Labs need 500,000 single-use plates a year that hold 96 samples of 300 µL for fluorescence reading from above, without light or spilt drops passing between wells, at 60 g or less. Measured from the left and back edges of its base and from the bench, the plate fills a nest of 127.76 × 85.48 mm (±0.25) with a flange 6.1 mm high, has well A1 at 14.38 and 11.24 mm with 12 columns and 8 rows at 9 mm pitch, and offers film a flat sealing plane at 14.35 mm; above the flange it takes lids made for tops of 122.5–124.5 × 80.5–82.3 mm, and it stacks at least 1 mm deep on such tops. It meets water, ethanol and dilute bleach from −20 to 60 °C, and is spun full at 1,000 g while resting on its outer edge alone.

Light and spills decide the layout: each well is its own chimney, 6.5 mm in bore and 7.8 mm outside, with a 1.2 mm gap to the next and a web below to catch drops. Black polystyrene absorbs stray light, and its 0.5% shrinkage suits the ±0.25 mm base. At this volume it is injection moulded in one shot, with 0.5° of draft on the wells and 1° on the outer walls.

Wells 11.15 mm deep hold 359 µL. Their 1.2 mm floors hang 2 mm up, clear of the rims of a plate stacked below. Under spin the web alone would be too limp, so links 10.9 mm high tie the tubes to each other and to the border, with R0.45 roots against notches.

The border is cored to walls of 0.9 to 1.2 mm. Ribs across the hollow back the skirt and are notched 1.4 mm deep as a stacking seat of 124.6 × 82.4 mm, 0.1 mm over the largest top. The gate scar sits in a dimple under the middle, off the bench.

The model, in build123d:

```python
"""Plate. The origin is the middle of the base, on the bench; its left edge lies at -x and its back edge at +y."""

from math import radians, tan
from build123d import *

length, width = 127.76, 85.48
skirt_height = 6.1
corner_radius = 1.7  # 1.6 to 4.8
edge_radius = 0.3
side_draft = 1  # of skirt and deck
wall = 1.2
deck_length, deck_width = 122.9, 81
deck_height = 14.1  # the face that plates stack on
key_cut, key_radius = 7.5, 0.6  # two cut corners mark column 1 and key the lid
columns, rows, pitch = 12, 8, 9
rim_height = 14.35  # ANSI/SLAS 2; a film seals on the flat, proud rims
rim_diameter = 7.8
bore, mouth_radius = 6.5, 0.1
link_width = 0.6
link_radius = 0.45  # at both roots of every link
well_depth = 11.15
floor = wall  # well floors and the web between them, which feeds the wells with melt
floor_chamfer = 0.2
draft = 0.5  # of wells, ribs and tray
tray_length, tray_width, tray_corner = 109, 73.2, 0.8
tray_wall = 0.9
rib_width, rib_toe = 0.6, 45
seat_length, seat_width = 124.6, 82.4  # takes any SBS top, up to 124.5 x 82.3
stack_depth, stack_lead_in = 1.4, 20
dimple_diameter, dimple_angle = 3.5, 118
mark_diameter = 2.4
mark_depth = 0.1
mark_x, mark_y = 57.3, 38.3
front_marks, front_spacing = 5, 2 * pitch
end_marks, end_spacing = 3, 3 * pitch
back_marks, back_spacing = 2, 10 * pitch  # the marks at the column 12 end mirror the others
floor_top = rim_height - well_depth
floor_bottom = floor_top - floor
deck_rise = deck_height - skirt_height
well_taper = well_depth * tan(radians(draft))
dimple_depth = dimple_diameter / 2 / tan(radians(dimple_angle / 2))


def frame(inset=0):
    """Deck and skirt as one solid block, `inset` inside their outer faces."""
    with BuildPart() as block:
        with BuildSketch(Plane.XY.offset(skirt_height - inset)):
            RectangleRounded(deck_length - 2 * inset, deck_width - 2 * inset, corner_radius - inset / 2)
        extrude(amount=deck_rise, taper=side_draft)
        for side in (1, -1):
            outward = Vector(-1, side, 0).normalized()
            foot = Vector(key_cut - deck_length / 2, side * deck_width / 2, skirt_height) - outward * inset
            split(bisect_by=Plane(foot, z_dir=outward + Vector(0, 0, tan(radians(side_draft)))), keep=Keep.BOTTOM)
            key_face = block.faces().sort_by(Axis(foot, outward))[-1]
            fillet(key_face.edges().sort_by(Axis.Z)[1:3], key_radius)
        with BuildSketch():
            RectangleRounded(length - 2 * inset, width - 2 * inset, corner_radius - inset / 2)
        extrude(amount=skirt_height - inset, taper=side_draft)
        ledge, top = block.faces().filter_by(Plane.XY).sort_by(Axis.Z)[-2:]
        fillet(ledge.edges() + top.edges(), edge_radius)
    return block.part


def tray(bottom, outset=0):
    """The sunken field as a solid block down to `bottom`, `outset` outside its walls."""
    with BuildPart() as block:
        with BuildSketch(Plane.XY.offset(deck_height)):
            RectangleRounded(tray_length + 2 * outset, tray_width + 2 * outset, tray_corner + outset)
        extrude(amount=bottom - deck_height, taper=draft)
        fillet(block.edges().group_by(Axis.Z)[0], edge_radius)
    return block.part


def rib(span, tip, tip_z, root_z):
    """A drafted rib along x, `tip` thick at its free edge."""
    root = tip + 2 * abs(root_z - tip_z) * tan(radians(draft))
    with BuildPart() as blade:
        with BuildSketch(Plane.YZ):
            Polygon((-tip / 2, tip_z), (tip / 2, tip_z), (root / 2, root_z), (-root / 2, root_z), align=None)
        extrude(amount=span / 2, both=True)
    return blade.part


def stacking_ribs():
    """Ribs in line with the links, notched for the plate below"""
    with BuildPart() as ribs:
        with GridLocations(pitch, 0, columns, 1):
            add(rib(width, rib_width, 0, deck_height), rotation=(0, 0, 90))
        with GridLocations(0, pitch, 1, rows):
            add(rib(length, rib_width, 0, deck_height))

        # Seat for its deck, with a lead-in that runs out into the skirt, and relief over its rims
        flare = stack_depth * tan(radians(stack_lead_in))
        with BuildSketch():
            Rectangle(seat_length + 2 * flare, seat_width + 2 * flare)
        extrude(amount=stack_depth, taper=stack_lead_in, mode=Mode.SUBTRACT)
        with BuildSketch(Plane.XY.offset(stack_depth)):
            Rectangle(tray_length + 2 * tray_wall, tray_width + 2 * tray_wall)
        extrude(amount=floor_bottom - stack_depth, taper=rib_toe, mode=Mode.SUBTRACT)
    return ribs.part


def underside():
    """The room under the plate"""
    with BuildPart() as room:
        add(frame(wall))
        add(tray(floor_bottom, tray_wall), mode=Mode.SUBTRACT)
        add(stacking_ribs(), mode=Mode.SUBTRACT)

        # A short rib ties each cut corner to the tray
        for side in (1, -1):
            with Locations(Location((-tray_length / 2, side * tray_width / 2, 0), -45 * side)):
                add(rib(4 * wall, tray_wall, skirt_height, deck_height), mode=Mode.SUBTRACT)
    return room.part


def border_link():
    """The outer half of a link, rounded into a strip of the tray wall, which faces -x at the origin."""
    gap = (tray_width - rows * pitch) / 2
    with BuildPart() as tee:
        add(rib(2 * gap, link_width, deck_height, floor_top))
        with Locations((link_width / 2, 0)):
            add(rib(2 * (link_width + link_radius), link_width, deck_height, floor_top), rotation=(0, 0, 90))
        fillet(tee.edges().sort_by_distance((0, 0, skirt_height))[:2], link_radius)
    return tee.part


def chimney():
    """The outside of one well, with its flat rim and half of each of its four links."""
    with BuildPart() as post:
        with BuildSketch(Plane.XY.offset(floor_top)):
            Circle(rim_diameter / 2 + well_taper)
        extrude(amount=well_depth, taper=draft)
        for turn in (0, 90):
            add(rib(pitch, link_width, deck_height, floor_top), rotation=(0, 0, turn))
        fillet(post.edges().filter_by(GeomType.BSPLINE), link_radius)
    return post.part


def well():
    """The inside of one well: flat floor, tapered bore, rounded mouth; 359 µL to the brim."""
    with BuildPart() as cup:
        with BuildSketch(Plane.XZ) as section:
            Polygon((0, floor_top), (bore / 2 - well_taper, floor_top), (bore / 2, rim_height),
                    (rim_diameter / 2, rim_height), (0, rim_height + wall), align=None)
            fillet(section.vertices().group_by(Axis.X)[2], mouth_radius)
            chamfer(section.vertices().group_by(Axis.X)[1], floor_chamfer)
        revolve(axis=Axis.Z)
    return cup.part


with BuildPart() as plate:
    # Skirt, deck and tray, cored out from below to an even wall
    add(frame())
    add(tray(floor_top), mode=Mode.SUBTRACT)
    fillet(plate.faces().sort_by(Axis.Z)[-1].inner_wires()[0].edges(), edge_radius)
    add(underside(), mode=Mode.SUBTRACT)

    # Gate dimple: sunk below and raised above, so that the web keeps its thickness
    for level, mode in ((floor_top, Mode.ADD), (floor_bottom, Mode.SUBTRACT)):
        with Locations((0, 0, level + dimple_depth / 2)):
            Cone(dimple_diameter / 2, 0, dimple_depth, mode=mode)

    # Ejector marks
    with BuildSketch(Plane.XY.offset(deck_height)):
        with Locations((0, -mark_y)), GridLocations(front_spacing, 0, front_marks, 1):
            Circle(mark_diameter / 2)
        with Locations((0, mark_y)), GridLocations(back_spacing, 0, back_marks, 1):
            Circle(mark_diameter / 2)
        with GridLocations(2 * mark_x, end_spacing, 2, end_marks):
            Circle(mark_diameter / 2)
    extrude(amount=-mark_depth, mode=Mode.SUBTRACT)

    # Links along the rows and columns tie the wells to each other and to the deck
    # The feet of links and the roots of ribs are drawn sharp, without the tool's small radius
    for span, count, turn in ((tray_length, rows, 0), (tray_width, columns, 90)):
        with PolarLocations(span / 2, 2, turn), GridLocations(0, pitch, 1, count):
            add(border_link())

    # Wells
    with GridLocations(pitch, pitch, columns, rows):
        add(chimney())
        add(well(), mode=Mode.SUBTRACT)

result = plate.part
```
